Two slotted aluminium rails, 40 × 40, run along the robot's plastic deck and hold it down. At each rail end we need a piece that ties rail and deck together, 2,000 a year in all.

Datum: centre of the rail's end face, x pointing away from the rail. The rail's core is tapped M8, 18 deep, on the axis. The deck's surface lies 22.5 below the axis and is 3 mm thick. It has two 5.5 mm holes at x 10 and 34, screwed from underneath with M5 × 10.

The payload goes through other posts. This piece takes the deck's weight and the push of a hand. It stays in view, so no screw should stand out at the end, and hands will brush along it. Please keep it within 60 mm of the rail's end.

A block that carries on the rail's outline does the job with sawing, milling, drilling and tapping. I cut it from 6061 bar, mill it to 40 wide and 45 high with 3 mm edge radii, as stock bar comes with nearly sharp edges, and powder-coat it. The height puts its underside 22.5 below the axis, on the deck, while the rail itself stays 2.5 clear. The top stands 2.5 above the rail as well. Left square, the edges round both end faces and the counterbore's mouth would be sharp where hands brush along, so the end faces have a 1 mm chamfer all round and the mouth one of 0.5 mm.

It is 44 long, so the deck's second screw, at x 34, keeps 10 mm to the end. On the axis a 14 mm counterbore goes 28 deep and hides an M8 cap screw. The remaining 16 mm is the screw's seat, so an M8 × 30 enters the rail's core by 14.

Underneath are two blind M5 threads, 9 deep. The deck takes 3 mm of each M5 × 10, so 7 mm engage. Between the drilled bottom at x 34 and the counterbore 4 mm of metal remain.

The part in CadQuery (millimetres):

```python
"""Rail fitting."""

import cadquery as cq

PITCH = 0.8
TAP_DRILL = 4.2
PROFILE = 40
FITTING_L = 44
FITTING_H = 45
FITTING_SEAT = 16
FITTING_SCREWS = (10, 34)

result = (
    cq.Workplane("YZ")
    .rect(PROFILE, FITTING_H)
    .extrude(FITTING_L)
    .edges("|X")
    .fillet(3)
    .faces("<X or >X")
    .edges()
    .chamfer(1)  # hands brush along the ends
    .faces(">X")
    .workplane(origin=(0, 0, 0))
    .cskHole(14, 15, 90, FITTING_L - FITTING_SEAT)
    .faces("<X")
    .workplane(origin=(0, 0, 0))
    .hole(9, FITTING_SEAT)
    .faces("<Z")
    .workplane(origin=(0, 0, 0))
    .pushPoints([(u, 0) for u in FITTING_SCREWS])
    .cboreHole(TAP_DRILL, 5, 9, 9 + 3 * PITCH)
)
```
